In the drone's lift motor a 15 mm shaft turns in two 6002 bearings, 15 x 32 x 9 mm. Their outer rings sit against both sides of a fixed land, 7 mm long, in the motor's base. An M6 screw under the lower bearing draws the rotor down and clamps the inner rings with up to 7 kN.

Something has to carry that force from one inner ring to the other, or it will go through the balls. The inner rings are 20.4 mm across, the outer rings begin at 21 mm, and the part turns with the shaft at up to 3,050 rpm. The motor is open to damp air. Yearly need: 1,600.

The clamping force must stay in the inner rings, so I put a plain sleeve round the shaft between them. Its length is the one that matters: 7 mm, the same as the land between the outer rings. A shorter sleeve would let the screw load the balls; a longer one would leave play. Both ends are faced for that reason.

The outside is 19 mm, inside the inner ring's 20.4 mm, so the sleeve can't touch an outer ring. The 15.1 mm bore slides over the shaft. Small 0.3 mm chamfers leave about 87 mm² of end face, and 7 kN presses it with 81 MPa.

It's turned from 303 stainless bar, which cuts cleanly and needs no coating that would change the length.

The part in CadQuery (millimetres):

```python
"""Bearing spacer. Between the inner rings, as long as the land between the outer ones: the thrust screw clamps through it and not through the balls."""

import cadquery as cq

BEARING_BORE = 15
BEARING_W = 9
BEARING_Z = (37, 53)
BEARING_SPACER_D = 19


def bush(outside, inside, length):
    """A turned ring with a lead-in at both ends."""
    return (
        cq.Workplane("XY")
        .circle(outside / 2)
        .extrude(length)
        .faces("<Z or >Z")
        .edges()
        .chamfer(0.3)
        .cut(cq.Workplane("XY").circle(inside / 2).extrude(length))
    )


BEARING_SPACER = (BEARING_SPACER_D, BEARING_BORE + 0.1, BEARING_Z[1] - BEARING_Z[0] - BEARING_W)

result = bush(*BEARING_SPACER)
```
